This slider moves a microlitre syringe's plunger through 60 mm, with up to 22 N; 600 a year. Places are from the syringe's axis and its flange's top (x right, y back, z up, mm), with the plunger down. The plunger ends in a button 6 across, from z 7.5 to 14.5, up to 0.5 off to either side; a hand-turned M3 screw from the front must hold it. A rail block offers its face at y 3.5, with four M2 threads, 2.5 deep, 12 x 8 apart round z 45.5. Its rail starts at z 32, with its front at y 6.7. The syringe's holder ends at z 3.5, under the slider. An endless toothed belt (2GT) 6 wide runs at x -15.5, its back at y -7.8 and its teeth to the rear. It is clamped at z 57 by a jaw on M2.5 screws 11 apart, and must come off sideways. Its other run is behind, with the tips of its teeth at y 1.9. Its lower idler, 13 across, is at y -2.2, z 42, and the head of the idler's screw ends at x -9.25. Rods with 5 mm heads rise at x ±10.5, y 2.3, to z 33.6. At the top of the stroke a fork sensor must be blocked: its prongs stand from z 124 to 130, and the 6 gap between them, round x 6.75, runs from y 5.5 forward to y -1.

Button, rail and belt need exact places on one light piece, so it is milled from an aluminium block: front first, then the steps of the back, then the button's socket.

The socket opens downward and is a slot, 7.3 mm long and 6.1 mm wide. The button finds its own place sideways before the screw presses it against the rear wall, so the plunger isn't bent. The rail block's face would leave only 0.45 mm of wall there. Below z 17 the body therefore reaches 2.1 mm further back, which makes the wall 2.55 mm and leaves 1.1 mm to the rail.

Up to z 34 the body is 15 mm wide and passes the rods' heads by 0.5 mm. Above that it widens to 18 mm for the rail block's screws. There it passes the head of the idler's screw by only 0.25 mm, so it mustn't be made wider.

An arm 10 mm high reaches to the belt. Its back is at y -1, 2.9 mm clear of the belt's rear run. Four grooves take its teeth, and it slips off past the arm's end. At 22 N and 15.5 mm the arm puts 0.34 N m on the rail. A blade 2.5 mm wide on top blocks the sensor.

The part in OpenSCAD (millimetres):

```openscad
// Plunger slider. It holds the plunger's button and the belt; the foot rods rise beside its waist, and the blade on top is its home flag.

$fn = 96;
eps = 0.01;

belt_pitch = 2;
belt_w = 6;
belt_t = 0.8;
tooth_groove_d = 1.5;  // in the clamps, for 2GT teeth of 0.75
tooth_groove_depth = 0.6;
plate_y = 11;
rail_block_z = 45.5;
rail_block_h = 8;
rail_sink = 0.5;
plunger_stroke = 60;
plunger_belt_x = -15.5;
plunger_belt_y = -7;
slider_half = 9;
slider_z = [5, 62];
slider_nose = [5.6, 17];
jaw_z = 57;
jaw_pitch = 11;
between_rods = 7.5;  // half the width that the foot rods' heads pass
slider_waist = [34, 38];
thumb_z = 11.5;
button_d = 6;
button_top = 14.5;
button_float = 1.2;
plunger_sensor_at = [6.75, 124];
blade_w = 2.5;
m2_clearance = 2.4;

slider_front = plunger_belt_y - belt_t;
rail_base = plate_y + rail_sink;
slider_back = rail_base - rail_block_h;
rail_block_screws = [for (u = [-1, 1], v = [-1, 1]) [u * 12 / 2, rail_block_z + v * 8 / 2]];
plunger_jaw_screws = [for (u = [-1, 1]) [plunger_belt_x + u * jaw_pitch / 2, jaw_z]];
belt_room = belt_w + 0.6;
belt_grip = belt_t - 0.15;  // the jaws squeeze the belts' teeth into the grooves
plunger_teeth = [for (k = [0:3]) jaw_z + belt_pitch * (k - 1.5)];
slider_arm_root = 0.5 - slider_half;
slider_arm_end = plunger_belt_x - jaw_pitch / 2 - 2.2;  // the belt slips out past the arm's end
slider_arm_back = -1;
slider_arm_foot = jaw_z - 11;
slider_sink_d = 4.2;
slider_sink = 5.3;

low = slider_z[0];
high = slider_z[1];
blade_top = plunger_sensor_at[1] + 6 - plunger_stroke;
blade_left = plunger_sensor_at[0] - blade_w / 2;
blade_right = plunger_sensor_at[0] + blade_w / 2;
flank = [[between_rods, low, 1.5], [between_rods, slider_waist[0], 4], [slider_half, slider_waist[1], 4]];

function xy(c) = [c[0], c[1]];
function unit(v) = v / norm(v);

// The arc of radius r that rounds corner c between its neighbours.
function arc(before, c, after, r) =
    let (
        a = unit(before - c),
        b = unit(after - c),
        half = acos(a * b) / 2,
        centre = c + unit(a + b) * r / sin(half),
        from = c + a * r / tan(half) - centre,
        start = atan2(from[1], from[0]),
        turn = -sign(cross(a, b)) * (180 - 2 * half),
        steps = ceil($fn * abs(turn) / 360)
    )
    [for (i = [0:steps]) centre + r * [cos(start + turn * i / steps), sin(start + turn * i / steps)]];

// A polygon through corners [u, v] or [u, v, radius].
module outline(corners) {
    n = len(corners);
    polygon([
        for (i = [0:n - 1])
            let (c = corners[i])
            each len(c) == 3
                ? arc(xy(corners[(i + n - 1) % n]), xy(c), xy(corners[(i + 1) % n]), c[2])
                : [c]
    ]);
}

// Extrudes a profile drawn in x and z from y0 back to y1.
module upright(y0, y1) {
    translate([0, y1, 0])
        rotate([90, 0, 0])
            linear_extrude(y1 - y0)
                children();
}

// Places on the slider's front, with z out of the face.
module front_seats(points) {
    for (p = points)
        translate([p[0], slider_front, p[1]])
            rotate([90, 0, 0])
                children();
}

module counterbore(d, sunk, hole_d, depth) {
    translate([0, 0, -sunk])
        cylinder(d = d, h = sunk + eps);
    translate([0, 0, -depth - eps])
        cylinder(d = hole_d, h = depth + eps);
}

// A round-bottomed groove along x, for one tooth of a belt.
module tooth_groove(length, depth) {
    r = tooth_groove_d / 2;
    hull()
        for (u = [-1, 1])
            translate([u * length / 2, 0, r - depth]) {
                sphere(r);
                cylinder(r = r, h = depth - r + eps);
            }
}

// The button finds its own place along the slot before the thumb screw clamps it.
module button_socket() {
    translate([0, 0, low - eps])
        linear_extrude(button_top - low + eps)
            hull()
                for (u = [-1, 1])
                    translate([u * button_float / 2, 0])
                        circle(d = button_d + 0.1);
}

module slider_profile() {
    outline([
        each flank,
        [slider_half, high - 6, 4],
        [blade_right, high, 4],
        [blade_right, blade_top],
        [blade_left, blade_top],
        [blade_left, high, 2.2],
        [slider_arm_end, high, 1.5],
        [slider_arm_end, 2 * jaw_z - high, 1.5],
        [-slider_half, 2 * jaw_z - high, 2.2],
        for (i = [2:-1:0]) [-flank[i][0], flank[i][1], flank[i][2]]
    ]);
}

difference() {
    upright(slider_front, slider_nose[0])
        slider_profile();

    // behind the rail block's seat and the arm
    upright(slider_back, slider_back + 5)
        translate([-30, slider_nose[1]])
            square([60, blade_top + 10 - slider_nose[1]]);
    upright(slider_arm_back, slider_arm_back + 5)
        outline([
            [-30, slider_arm_foot, 6],
            [slider_arm_root, slider_arm_foot, 6],
            [slider_arm_root, blade_top + 10, 6],
            [-30, blade_top + 10, 6]
        ]);

    // belt clamp
    upright(slider_front - eps, slider_front + belt_grip)
        translate([plunger_belt_x, jaw_z])
            square([belt_room, 14], center = true);
    front_seats([for (z = plunger_teeth) [plunger_belt_x, z]])
        tooth_groove(belt_w, belt_grip + tooth_groove_depth);

    // screws
    front_seats(rail_block_screws)
        counterbore(slider_sink_d, slider_sink, m2_clearance, slider_back - slider_front);
    upright(slider_front - eps, slider_back)
        for (p = plunger_jaw_screws)
            translate(p)
                circle(d = 2.5);
    upright(slider_front - eps, 0)
        translate([0, thumb_z])
            circle(d = 3);

    button_socket();
}
```
